This body leads honey out through a pail's wall to a blade that shuts its mouth. Zero is the wall's outer face on the bore's axis; outward is positive.

- Wall: 1.5 mm thick; 48.5 mm hole with eight notches, the corners (rounded 2.25 mm) of two 37.9 mm squares, upright and at 45°. An O-ring, 51 x 3, seals outside.
- Inside nut: bears at -1.5 mm; one turn of 48 x 3 trapezoidal thread, 45 mm inside, between -4.5 and -9.5 mm.
- Mouth: 40 mm clear, at least 38 mm out.
- Blade: a 56 mm disc that slides over an O-ring, 42 x 3.5. M6 screws hold it 36.5 mm left (lock nut behind) and right (hexagon bolt from behind, to stay put when slack). It bows away at top and bottom.
- Load: 100 N down, at the mouth or 91 mm to the right.

Food contact, washed at 50 °C; 30,000 a year.

A thread, teeth and screw lugs in one washable piece point to injection-moulded nylon. The bore tapers 1° as draft, down to 40 mm at the mouth, 42 mm out.

Eight teeth on the pilot fill the wall's notches and take the twist of 100 x 91 = 9.1 N m. A 62 mm flange covers the wall seal, and a 2.25 mm shoulder stops the 3 mm cord at 23 to 25% squeeze. The tail's thread overlaps the nut's by 1.5 mm.

The front plate has a lug each side. Hexagon pockets behind them, 10.2 mm across flats, keep bolt and nut from turning, and are open below so that they drain. Two crush beads hold the bolt when its nut is slack.

The face seal's groove is 2.8 mm deep beside the screws. Its floor rises to leave about 2.45 mm at top and bottom, where the blade bows away. Twenty nibs narrow it to 3.1 mm, so the sliding blade can't drag out the 3.5 mm cord.

CAD program (FreeCAD, mm):

```python
"""Gate body."""

import FreeCAD as App
import Part
from FreeCAD import Vector
from math import cos, radians, sin, tan

WALL = 1.5  # the pail's
BORE, BORE_DRAFT, TUBE_D = 40, 1, 45.5
BODY_L = 42
FLANGE_D, FLANGE_T = 62, 2
FLANGE_CONE = 6.5
THREAD_D, PITCH, TURNS, TAIL_L = 48, 3, 3, 14  # Tr 48 x 3
THREAD_DEEP, FLANK, CREST_PLAY, BACKLASH = 1.5, 15, 0.25, 0.3  # its flanks' overlap and angle, and its clearances
SHOULDER_D, KEY_SQUARE, KEY_ROUND, KEY_L = 52, 37.4, 2, 1.3  # the corners of two squares are eight teeth that key the gate in the wall
DISC_D, PLATE_T, PLATE_EDGE, LUG_R, LUG_FLARE, LUG_BLEND = 56, 5.5, 0.8, 9, 10, 16
SCREW_X, SCREW_HOLE = 36.5, 6.3  # for M6
POCKET_AF, POCKET_DEEP = 10.2, 3  # keeps an M6 hexagon, 10 across flats, from turning; it is open below, and drains
CRUSH_H = 0.25  # two round crush beads keep the clamp screw in while its nut is slack
SQUEEZED = 2.25
FACE_CORD, GLAND_W, GLAND_DEEP = 3.5, 4.8, 2.8  # the face seal, a silicone O-ring of 40 Shore A, and its groove beside the screws
GLAND_FLOOR_R = 800  # the groove's floor rises toward the top and bottom of the mouth, where the blade bows away
FACE_GLAND_D = 43.4
NIBS, NIB_W, NIB_GAP = 20, 2, 3.1  # nibs pinch the face seal against its groove's inner wall, so that the blade can't drag it out
NUT_THREAD_Z, NUT_THREAD_ARC = -4, 345
POCKET_Z = BODY_L - PLATE_T + POCKET_DEEP
TAIL_THREAD_Z = NUT_THREAD_Z - WALL + PITCH * (1 - NUT_THREAD_ARC / 360) + (PITCH + BACKLASH) / 2 - 0.02  # the tight nut bears on the loaded flank


def slope(angle):
    return tan(radians(angle))


def bore_r(z):
    return BORE / 2 + (BODY_L - z) * slope(BORE_DRAFT)


def thread(root, crest, top):
    """One turn of a right-hand trapezoidal ridge that rises to z = top, between two radii."""
    middle = (THREAD_D - THREAD_DEEP) / 2
    flank = [(r, (PITCH - BACKLASH) / 4 + (middle - r) * slope(FLANK)) for r in (root - 0.2, crest)]
    points = [Vector(r, 0, -half) for r, half in flank] + [Vector(r, 0, half) for r, half in flank[::-1]]
    profile = Part.makePolygon(points + points[:1])
    helix = Part.Wire(Part.makeHelix(PITCH, PITCH, root))
    turn = helix.makePipeShell([profile], True, True)
    return turn.translated(Vector(0, 0, top - PITCH))


back, root, gland = BODY_L - PLATE_T, THREAD_D / 2 - THREAD_DEEP - CREST_PLAY, FACE_GLAND_D / 2

# The front plate: a disc round the mouth, with a tapered ear to each side
x, y = SCREW_X + LUG_R * sin(radians(LUG_FLARE)), LUG_R * cos(radians(LUG_FLARE))
wide = y + x * slope(LUG_FLARE)
bottom, top = Vector(0, -wide, back), Vector(0, wide, back)
right_low, right_high = Vector(x, -y, back), Vector(x, y, back)
left_low, left_high = Vector(-x, -y, back), Vector(-x, y, back)
outline = Part.Wire([
    Part.LineSegment(bottom, right_low).toShape(),
    Part.Arc(right_low, Vector(SCREW_X + LUG_R, 0, back), right_high).toShape(),
    Part.LineSegment(right_high, top).toShape(),
    Part.LineSegment(top, left_high).toShape(),
    Part.Arc(left_high, Vector(-SCREW_X - LUG_R, 0, back), left_low).toShape(),
    Part.LineSegment(left_low, bottom).toShape(),
])
ears = Part.Face(outline).extrude(Vector(0, 0, PLATE_T))
body = Part.makeCylinder(DISC_D / 2, PLATE_T, Vector(0, 0, back)).fuse(ears).removeSplitter()
blends = [
    e for e in body.Edges
    if e.BoundBox.ZLength > PLATE_T / 2
    and LUG_R < abs(e.CenterOfMass.y)
    and abs(e.CenterOfMass.x) < DISC_D / 2
]
body = body.makeFillet(LUG_BLEND, blends)
body = body.makeFillet(PLATE_EDGE, [e for e in body.Edges if e.CenterOfMass.z > BODY_L - 0.01])

# draft for the mould's jaws
draft = Part.Face(Part.makePolygon([
    Vector(-2 * SCREW_X, py, pz)
    for py, pz in [
        (0, back), (-DISC_D, back + DISC_D * slope(1)), (-DISC_D, 0),
        (DISC_D, 0), (DISC_D, back + DISC_D * slope(1)), (0, back),
    ]
])).extrude(Vector(4 * SCREW_X, 0, 0))
body = body.cut(draft)

# tail, shoulder that limits the wall seal's squeeze, flange and tube
tube = Part.Face(Part.makePolygon([
    Vector(r, 0, z)
    for r, z in [
        (0, -TAIL_L), (root - 0.5, -TAIL_L), (root, 0.5 - TAIL_L), (root, 0),
        (SHOULDER_D / 2, 0), (SHOULDER_D / 2, SQUEEZED), (FLANGE_D / 2, SQUEEZED + 0.15), (FLANGE_D / 2, SQUEEZED + FLANGE_T),
        (TUBE_D / 2, FLANGE_CONE), (TUBE_D / 2, back + 2), (0, back + 2), (0, -TAIL_L),
    ]
])).revolve(Vector(0, 0, 0), Vector(0, 0, 1), 360)
# the flange's rim and the foot of its cone
rims = [
    e for e in tube.Edges
    if isinstance(e.Curve, Part.Circle) and SQUEEZED + 1 < e.CenterOfMass.z < FLANGE_CONE + 1
]
tube = tube.makeFillet(2, rims)
body = body.fuse(tube)

# The gate's pilot with its eight teeth
key = Part.makeCylinder(THREAD_D / 2, KEY_L, Vector(0, 0, -KEY_L))
square = Part.makeBox(KEY_SQUARE, KEY_SQUARE, KEY_L, Vector(-KEY_SQUARE / 2, -KEY_SQUARE / 2, -KEY_L))
square = square.makeFillet(KEY_ROUND, [e for e in square.Edges if e.BoundBox.ZLength > KEY_L / 2])
for angle in (0, 45):
    key = key.fuse(square.rotated(Vector(0, 0, 0), Vector(0, 0, 1), angle))
body = body.fuse(key.removeSplitter())

for turn in range(TURNS):
    body = body.fuse(thread(root, THREAD_D / 2, TAIL_THREAD_Z - turn * PITCH))

bore = Part.makeCone(bore_r(-TAIL_L), BORE / 2, TAIL_L + BODY_L, Vector(0, 0, -TAIL_L))
body = body.cut(bore)

# for the face seal
gland_floor = Part.makeCylinder(
    GLAND_FLOOR_R, DISC_D, Vector(-DISC_D / 2, 0, BODY_L - GLAND_DEEP + GLAND_FLOOR_R), Vector(1, 0, 0)
)
groove = (
    Part.makeCylinder(gland + GLAND_W, PLATE_T, Vector(0, 0, back))
    .cut(Part.makeCylinder(gland, PLATE_T, Vector(0, 0, back)))
    .common(gland_floor)
)
body = body.cut(groove)

# its nibs stay under the face that the blade wipes
nib = Part.makeBox(
    GLAND_W - NIB_GAP + 0.6, NIB_W, FACE_CORD, Vector(gland + NIB_GAP, -NIB_W / 2, BODY_L - 0.2 - FACE_CORD)
)
nib = nib.makeFillet(0.4, nib.Edges)
for i in range(NIBS):
    body = body.fuse(nib.rotated(Vector(0, 0, 0), Vector(0, 0, 1), i * 360 / NIBS))

for side in (-1, 1):
    body = body.cut(Part.makeCylinder(SCREW_HOLE / 2, PLATE_T, Vector(side * SCREW_X, 0, back)))

# The two hexagon pockets in the back of the lugs, each open downward
half, corner = POCKET_AF / 2, POCKET_AF / 2 * slope(30)
mouth = half + LUG_R * slope(2)
for side in (-1, 1):
    pocket = Part.Face(Part.makePolygon([
        Vector(side * SCREW_X + px, py, POCKET_Z)
        for px, py in [
            (0, 2 * corner), (-half, corner), (-half, -corner), (-mouth, -corner - LUG_R),
            (mouth, -corner - LUG_R), (half, -corner), (half, corner), (0, 2 * corner),
        ]
    ])).extrude(Vector(0, 0, -POCKET_DEEP))
    body = body.cut(pocket)

# crush beads
for side in (-1, 1):
    bead = Part.makeCylinder(
        1,
        POCKET_AF,
        Vector(SCREW_X + side * (half + 1 - CRUSH_H), -POCKET_AF / 2, POCKET_Z - POCKET_DEEP / 2),
        Vector(0, 1, 0),
    )
    body = body.fuse(bead)

result = body
Part.show(result)
```
